- The thumb's half of the grip on hand shears. Datum: pivot axis, x toward the blade tips, z = 0 at the middle of the handle's thickness.
- It carries a blade whose 2 mm steel tang lies at z = -1 to 1. The tang forks: one prong ends near (-61, -27), the other near (-81, -11). It has 3.5 mm holes at (-43, -10.5) and (-54, -13.5). Ahead of the tang the blade's outer face is at z = 3.75.
- Thumb hole: 28 x 23 mm, centred near (-86, -28), with a soft lining 2 mm thick at mid-height that must not pull out.
- Shut, the other handle's side passes (-44, -2), sloping 8 degrees, its middle at z = -2.5. The stroke must end there, with about 300 N.
- The thumb pushes with 150 N at (-86, -16), toward the other handle.
- Damp hands, indoor use.
- 200,000 a year; no play on the tang.

Play on the tang is ruled out, so the handle is ABS injection moulded round the steel. Plastic runs through the two holes and locks it.

At 10 mm thick there are 4 mm of ABS on each side of the tang and 1.25 mm over the blade's outer face. Where the lining reaches over the long prong's tail, only the rib covers the steel. It thins toward the thumb hole, from 1.3 mm on each side at the lining's outer edge to about 0.95 mm at the prong's edge. The sides are crowned and widest at z = 0, where the mould parts. Two 2 mm pins hold the long prong's tail central during moulding. They leave holes that the lining can fill.

Round the thumb hole stands a rib 4.6 mm high, set back 2 mm from the opening. The lining wraps it from both faces and cannot slide out either way.

An 8 x 8 mm pad stands about 0.5 mm proud at (-44, -2), at the other handle's slope. It meets that handle first, so the stroke ends at one known place. Its sides have 1.5 degrees of draft.

The model, in FreeCAD:

```python
"""Thumb handle."""

import math
import FreeCAD as App
import Part
from FreeCAD import Vector

SHEET = 2
BEND_R = 3  # inside, the least that the strip bears
ROW_R, ROW_X, ROW_Y = 640, -15, 10.4  # the flange's curve, and where it lies furthest out
CORNER_R = 1
HEEL = (-14.5, -9)
BLADE_END = 0  # the handle holds only the blade's rear, well short of the pivot
MESH = 5  # from the outer face to the middle of the teeth
PITCH = 5  # the flanks meet at 90 degrees
TOOTH_H = PITCH / 2
BOW = 0.65  # each row rises to its tip by about as much as the blade springs back under the edge pressure
TOP = MESH + TOOTH_H / 2 + BOW
RAKE, FACE_STOCK, FACE_END = 5, 0.1, -20  # the ground cutting face: its lean, its depth at the crests, its end
CRANK_AT, CRANK_HEADING, CRANK_L = (-23, 7), 129, 10  # the tang steps over to the handle's middle
RUN_OUT, FLANGE_END = (-22, 9.5), (-38, 14)  # between these the flange is coined out flat and widens into the tang
NECK, NECK_R = (-28.8, 2.8), 10  # where the heel meets the tang
THUMB_TANG = [(-50, 19.5), (-61, 27), (-60, 19), (-66, 13), (-81, 13), (-81, 9.5), (-64, 8), (-44, 4.5)]
KEY_D = 3.5  # holes that key the plastic to the tang
THUMB_KEYS = [(-43, 10.5), (-54, 13.5)]
GRIP, COVER = 10, 1.25  # the thickness, and the plastic over the blade's outer face
GRIP_OFFSET = MESH + COVER - GRIP / 2
TANG_RISE = GRIP / 2 - COVER - SHEET / 2
TANG_TOP = TANG_RISE + SHEET
THUMB_ORIGIN = (THUMB_KEYS[0][0], -THUMB_KEYS[0][1])  # a handle's own origin is its first key, toward which it shrinks
NOSE_R, DRAFT = 0.8, 1.5
CROWN = 0.33  # how much of their sweep the sides have made, halfway to the face
THUMB_OUTLINE = [
    (-28, 0, -28.5, -0.5), (-44, -2.5, -44, -3.5), (-60, -5.5, -60, -6.5), (-78, -7.5, -78, -8.5), (-95, -9, -94.5, -10.5),
    (-105.5, -18, -103.5, -19), (-106, -31, -104, -30.5), (-99, -42.5, -97.5, -41), (-86, -47, -86, -45),
    (-73.5, -42.5, -74.5, -41.5), (-62, -31, -62.5, -30), (-50, -23, -50.5, -21.5), (-34, -17, -34.5, -15.5), (-14, -12.5, -15, -11.5)]
STOP_L, STOP_H, STOP_DEEP, STOP_HEADING = 8, 8, 3, 8  # the pad on the thumb handle that meets the finger handle
STOP_AT = (-44, -2)
THUMB_LOOP = [
    (-71, -27, -62, -22), (-73.5, -21, -65, -14), (-79, -17.5, -73.5, -10), (-86.5, -16.5, -85, -10),
    (-94, -18.5, -95.5, -12), (-99, -24.5, -102.5, -20), (-99, -31.5, -102.5, -31), (-95, -37, -97, -39.5),
    (-86, -40, -86, -44), (-78, -37.5, -75, -40.5), (-73, -33, -66, -32)]
LINER, RIB = 2, 4.6  # the liner at the waist, and the handle's rib that it wraps
THUMB_PINS = (-78, -11.5)
PIN_D = 2
REACH = 125  # past every end of a blade

ORIGIN = Vector(0, 0, 0)
X_AXIS = Vector(1, 0, 0)
Z_AXIS = Vector(0, 0, 1)


def polygon(points):
    """A flat face with straight sides."""
    return Part.Face(Part.makePolygon([*points, points[0]]))


def uprights(solid):
    """The edges of an upright prism that run along z."""
    return [edge for edge in solid.Edges if edge.BoundBox.ZLength > 0.5]


def nearest_edge(solid, point):
    """The edge whose middle is nearest to a point."""
    return min(solid.Edges, key=lambda edge: edge.CenterOfMass.distanceToPoint(point))


def both_halves(half):
    """A body with its mirror image below the middle."""
    return half.fuse(half.mirror(ORIGIN, Z_AXIS))


def along_row(section, end):
    """A section at ROW_X carried along the flange's curve, from past the blade's end back to x = end."""
    first, last = (math.degrees(math.asin((x - ROW_X) / ROW_R)) for x in (BLADE_END + 10, end))
    centre = Vector(ROW_X, ROW_Y - ROW_R, 0)
    return section.revolve(centre, Z_AXIS, first - last).rotated(centre, Z_AXIS, -first)


def flange_tool(lift, end):
    """What lies outside the flange's outer face (lift 0) or its inner face (lift SHEET)."""
    radius = BEND_R + SHEET - lift
    bend_y, bend_z = ROW_Y - lift - radius, lift + radius
    bend_start = Vector(ROW_X, bend_y, lift)
    bend_middle = Vector(ROW_X, bend_y + radius * math.sqrt(0.5), bend_z - radius * math.sqrt(0.5))
    bend_end = Vector(ROW_X, ROW_Y - lift, bend_z)
    bend = Part.Arc(bend_start, bend_middle, bend_end).toShape()
    sides = Part.makePolygon([
        bend_end,
        Vector(ROW_X, ROW_Y - lift, 3 * MESH),
        Vector(ROW_X, 5 * ROW_Y, 3 * MESH),
        Vector(ROW_X, 5 * ROW_Y, -MESH),
        Vector(ROW_X, 0, -MESH),
        Vector(ROW_X, 0, lift),
        bend_start,
    ])
    return along_row(Part.Face(Part.Wire([bend, *sides.Edges])), end)


def plate_tool(lift):
    """What lies above the cranked plate's outer face (lift 0) or its inner face (lift SHEET)."""
    shift = lift * math.tan(math.atan2(TANG_RISE, CRANK_L) / 2)
    foot, crown = (-shift, lift), (CRANK_L - shift, TANG_RISE + lift)
    profile = [(-REACH, 3 * MESH), (-REACH, lift), foot, crown, (REACH, crown[1]), (REACH, 3 * MESH)]
    tool = polygon([Vector(x, -REACH, z) for x, z in profile]).extrude(Vector(0, 2 * REACH, 0))
    tool = tool.makeFillet(BEND_R + SHEET - lift, [nearest_edge(tool, Vector(foot[0], 0, foot[1]))])
    tool = tool.makeFillet(BEND_R + lift, [nearest_edge(tool, Vector(crown[0], 0, crown[1]))])
    return tool.rotated(ORIGIN, Z_AXIS, CRANK_HEADING).translated(Vector(*CRANK_AT, 0))


def flange_die():
    """What lies outside the flange, but for the wedge where it runs out into the tang."""
    corners = [RUN_OUT, FLANGE_END, (FLANGE_END[0] - SHEET, FLANGE_END[1]), (FLANGE_END[0] - SHEET, RUN_OUT[1])]
    wedge = polygon([Vector(x, y, TANG_RISE) for x, y in corners]).extrude(Vector(0, 0, 3 * MESH))
    return flange_tool(0, FLANGE_END[0]).cut(wedge)


def plan(tang):
    """The outline of the blade's rear, with room for the flange, as a block of the blade's full height."""
    corners = [HEEL, (BLADE_END, HEEL[1]), (BLADE_END, FLANGE_END[1]), FLANGE_END, *tang, NECK]
    block = polygon([Vector(x, y, 0) for x, y in corners]).extrude(Vector(0, 0, TOP))
    tang_edges = [edge for edge in uprights(block) if edge.CenterOfMass.x < FLANGE_END[0] - 1]
    block = block.makeFillet(CORNER_R, tang_edges)
    return block.makeFillet(NECK_R, [nearest_edge(block, Vector(*NECK, TOP / 2))])


def blade(tang, keys):
    """The rear of a plate with a flange and a cranked tang."""
    # in the blade's rear the flange is level with the tang
    flange = (
        Part.makeBox(2 * REACH, 2 * REACH, TANG_TOP, Vector(-REACH, -REACH, 0))
        .common(flange_tool(SHEET, FLANGE_END[0] - SHEET))
    )
    hollow = plate_tool(SHEET).cut(flange)
    edge = ROW_Y - FACE_STOCK
    cutting_face = polygon([
        Vector(ROW_X, edge - TOP * math.tan(math.radians(RAKE)), 0),
        Vector(ROW_X, ROW_Y + 1, 0),
        Vector(ROW_X, ROW_Y + 1, TOP),
        Vector(ROW_X, edge, TOP),
    ])
    ground = along_row(cutting_face, FACE_END)
    rear = plan(tang).common(plate_tool(0)).cut(flange_die()).cut(hollow).cut(ground)
    for x, y in keys:
        rear = rear.cut(Part.makeCylinder(KEY_D / 2, TOP, Vector(x, y, 0)))
    return rear


def between(rows, share=0.0, more=0.0):
    """Points a share of the way from each row's first point to its second, and so many mm further."""
    pairs = [(Vector(*row[:2], 0), Vector(*row[2:], 0)) for row in rows]
    return [a + (b - a) * share + (b - a).normalize() * more for a, b in pairs]


def lofted(levels, ring=True, ruled=False):
    """A body through outlines (z, points) above its middle, and the same below."""
    wires = []
    for z, points in levels:
        points = [point + Vector(0, 0, z) for point in points]
        curve = Part.BSplineCurve()
        curve.interpolate(Points=points, PeriodicFlag=ring)
        if ring:
            outline = Part.Wire([curve.toShape()])
        else:
            # the corners are rounded on a thin slab, whose underside is the outline
            outline = Part.Wire([curve.toShape(), Part.makeLine(points[-1], points[0])])
            slab = Part.Face(outline).extrude(Vector(0, 0, 1))
            slab = slab.makeFillet(NOSE_R, uprights(slab))
            outline = min(slab.Faces, key=lambda face: face.CenterOfMass.z).OuterWire
        wires.append(outline)
    return both_halves(Part.makeLoft(wires, True, ruled, False, 8))


def crowned(outline, thickness=GRIP):
    """A handle with flat faces and crowned sides."""
    return lofted([(0, between(outline)), (thickness / 4, between(outline, CROWN)), (thickness / 2, between(outline, 1))], ring=False)


def seat(loop):
    """The handle's room for a liner, with a rib all round its waist."""
    lean = (GRIP - RIB) / 2 * math.tan(math.radians(DRAFT))
    return lofted([(0, between(loop, 0, LINER)), (RIB / 2 - 0.5, between(loop, 0.1, 0.9 * LINER)),
                   (RIB / 2, between(loop, 1, -lean)), (GRIP / 2, between(loop, 1))], ruled=True)


def pins(at):
    """The holes of the mould's support pins, down to each face of the tang."""
    return both_halves(Part.makeCylinder(PIN_D / 2, RIB / 2, Vector(*at, SHEET / 2)))


def drafted(width):
    """The pad's section (across, z), widest at the middle."""
    lean = STOP_H / 2 * math.tan(math.radians(DRAFT))
    wide, narrow = width / 2, width / 2 - lean
    return [(-wide, 0), (-narrow, -STOP_H / 2), (narrow, -STOP_H / 2),
            (wide, 0), (narrow, STOP_H / 2), (-narrow, STOP_H / 2)]


def thumb_body():
    """The thumb handle's outside, with the pad that stops the stroke."""
    front = polygon([Vector(x, -STOP_DEEP, z) for x, z in drafted(STOP_L)]).extrude(Vector(0, 2 * STOP_DEEP, 0))
    side = polygon([Vector(-STOP_L, y, z) for y, z in drafted(STOP_DEEP)]).extrude(Vector(2 * STOP_L, 0, 0))
    pad = (
        front.common(side)
        .translated(Vector(0, 2 * GRIP_OFFSET * math.tan(math.radians(DRAFT)) - STOP_DEEP / 2, 0))
        .rotated(ORIGIN, Z_AXIS, STOP_HEADING)
        .translated(Vector(*STOP_AT, 0))
    )
    return crowned(THUMB_OUTLINE).fuse(pad)


thumb_insert = (
    blade(THUMB_TANG, THUMB_KEYS)
    .rotated(ORIGIN, X_AXIS, 180)
    .translated(Vector(0, 0, GRIP / 2 - COVER))
)

result = (
    thumb_body()
    .cut(seat(THUMB_LOOP))
    .cut(pins(THUMB_PINS))
    .cut(thumb_insert)
    .removeSplitter()
    .translated(Vector(-THUMB_ORIGIN[0], -THUMB_ORIGIN[1], 0))
)
Part.show(result)
```
